Under the base of a buried shower drain lie two of these spacers, each raising it by 20 mm; in a shallow floor one or both are left out. Measured from the drain's centre, the base covers x = ±169.5 mm and y = -86 to 48 mm. A bracket stands on the stack at each end, from x = 169.7 to 197.7 mm and 86 mm wide. Floor screws of less than 6 mm pass down at (±186, ±32) and (±32, -102.5) mm. Hand wheels begin at x = ±220 mm. The load is the base with its water, under 50 N, plus up to 800 N when the channel is set right down on the base and a worker steps on it. Wet screed is packed round the sides. We need 60,000 a year, and the factory has no steam chest.

The load is small: even 850 N on a third of the base's underside, 15,000 mm², is under 0.06 MPa. What matters is an exact 20 mm of height, low weight and no harm from wet screed, so rigid foam does it. Without a steam chest for beads, a weighed charge foams up in a shut mould.

The length of 396 mm just carries the brackets and stays 22 mm clear of the wheels. The width of 160 mm is set 31 mm off the drain's centre, to take in the base and the front pair of screws, with about 4.5 mm of foam left outside those holes.

All six holes are there, so the screws can be used at any side. They are 7 mm at the underside and widen by 1° a side to 7.7 mm on top, because pins in the mould form them. The edges have 0.5° of draft.

The part in OpenSCAD (millimetres):

```openscad
/* Thick board. */

$fn = 96;

DRAFT = 1;
FINE_DRAFT = 0.5;
SLOPE = tan(DRAFT);
BOARD_L = 396;
BOARD_W = 160;
BOARD_Y = -31;
BOARD_R = 2;
THICK_BOARD = 20;
BOARD_HOLE = 7;
ANCHOR_OUT = 16.5;
ANCHOR_SPACING = 64;
JACKET_L = 339;
JACKET_W = 134;
JACKET_Y = -19;
ANCHORS = [
    for (end = [1, -1], side = [1, -1])
        [end * (JACKET_L / 2 + ANCHOR_OUT), side * ANCHOR_SPACING / 2],
    for (side = [1, -1])
        [side * ANCHOR_SPACING / 2, JACKET_Y - JACKET_W / 2 - ANCHOR_OUT]
];
eps = 0.01;

module slab() {
    translate([0, BOARD_Y, 0])
        hull()
            for (x = [1, -1], y = [1, -1])
                translate([x * (BOARD_L / 2 - BOARD_R), y * (BOARD_W / 2 - BOARD_R), 0])
                    cylinder(h = THICK_BOARD, r1 = BOARD_R, r2 = BOARD_R - THICK_BOARD * tan(FINE_DRAFT));
}

module hole() {
    translate([0, 0, -eps])
        cylinder(
            h = THICK_BOARD + 2 * eps,
            r1 = BOARD_HOLE / 2 - eps * SLOPE,
            r2 = BOARD_HOLE / 2 + (THICK_BOARD + eps) * SLOPE
        );
}

difference() {
    slab();
    for (anchor = ANCHORS)
        translate(anchor)
            hole();
}
```
